Design the middle gear of a small reduction, 8,000 a year. All heights are along its axis from one plane, z = 0.

It spins loose on a 2 mm steel pin, between a collar at z = −6.8 and another gear at z = 5.3. Both neighbours in mesh are acetal, module 0.5, 20 degrees, at 12 mm centres on the same side. The driver has 12 teeth with a profile shift of +0.3 and lies between z = −7.1 and −3.95. The driven wheel has 32 teeth with a shift of −0.3 and lies between z = 3.5 and 5. The ratios are 3:1 and 2:1.

On the driver's axis there is also a disc of 7.15 mm radius from z = −3.95 to −2.95, with face teeth up to z = −1.95. The case leaves a radius of 9.8 mm. Peak torque is 17 mN m, at up to 1,200 rpm, in grease.

The ratios and 12 mm centres settle the teeth: 36 for the wheel and 16 for the pinion. Their shifts of −0.3 and +0.3 cancel those of their mates, so the centres stay at 12 mm.

Since both mates are acetal, I choose PA6, injection moulded in one piece and gated on the wheel's back.

The wheel lies between z = −6.7 and −4.3, which keeps it 0.35 mm below the neighbour's disc. Its tips reach 9.4 mm, inside the 9.8 mm allowed. A plain collar of 4.7 mm radius passes the disc with about 0.13 mm to spare. From there the pinion runs up to z = 5.2, because its mate sits at the far end.

Only 1.5 mm of that pinion carries load. The force is 17/4 = 4.2 N, or about 4.2/(1.5 × 0.5 × 0.35) = 16 MPa at the root. End play is 0.1 mm on each side, and the bore is 2.1 mm.

CAD program (CadQuery, mm):

```python
"""Second gear."""

import math
import cadquery as cq

sin, cos = lambda a: math.sin(math.radians(a)), lambda a: math.cos(math.radians(a))
GEAR_BORE = 2.1
MODULE = 0.5
PRESSURE_ANGLE = 20
SHIFT = 0.3
BACKLASH = 0.04
WHEEL_ADDENDUM = 1.1  # the contact ratio stays over 1.2 when the tooth forces have taken up all play
SECOND_TEETH = (36, 16)
SECOND_Z = (-6.7, -4.3, -2.7, 5.2)


def polar(radius, angle):
    return radius * cos(angle), radius * sin(angle)


def toothed(count, shift, z0, z1, addendum=1):
    """An involute gear with a tooth on +x; each flank is one arc."""
    pitch_r = MODULE * count / 2
    base_r, tip_r, root_r = pitch_r * cos(PRESSURE_ANGLE), pitch_r + MODULE * (addendum + shift), pitch_r - MODULE * (1.25 - shift)
    involute = lambda a: math.tan(a) - a
    thickness = MODULE * (math.pi / 2 + 2 * shift * math.tan(math.radians(PRESSURE_ANGLE))) - BACKLASH
    half = lambda r: math.degrees(thickness / 2 / pitch_r + involute(math.radians(PRESSURE_ANGLE)) - involute(math.acos(min(1, base_r / r))))
    foot_r = max(base_r, root_r)
    middle_r = (foot_r + tip_r) / 2
    outline = cq.Workplane("XY", origin=(0, 0, z0)).moveTo(*polar(root_r, -half(root_r)))
    for k in range(count):
        at, then = k * 360 / count, (k + 1) * 360 / count
        if foot_r > root_r:
            outline = outline.lineTo(*polar(foot_r, at - half(foot_r)))
        outline = (
            outline.threePointArc(polar(middle_r, at - half(middle_r)), polar(tip_r, at - half(tip_r)))
            .lineTo(*polar(tip_r, at + half(tip_r)))
            .threePointArc(polar(middle_r, at + half(middle_r)), polar(foot_r, at + half(foot_r)))
        )
        if foot_r > root_r:
            outline = outline.lineTo(*polar(root_r, at + half(root_r)))
        if k < count - 1:
            outline = outline.lineTo(*polar(root_r, then - half(root_r)))
    return outline.close().extrude(z1 - z0)


back, face, shoulder, top = SECOND_Z
cone = (
    cq.Workplane("XZ")
    .polyline([(0, face), (4.72, face), (4.68, shoulder), (0, shoulder)])
    .close()
    .revolve(360, (0, 0), (0, 1))
)
result = (
    toothed(SECOND_TEETH[0], -SHIFT, back, face, WHEEL_ADDENDUM)
    .union(cone)
    .union(toothed(SECOND_TEETH[1], SHIFT, shoulder, top))
    .faces(">Z")
    .workplane(origin=(0, 0, top))
    .hole(GEAR_BORE)
)
```
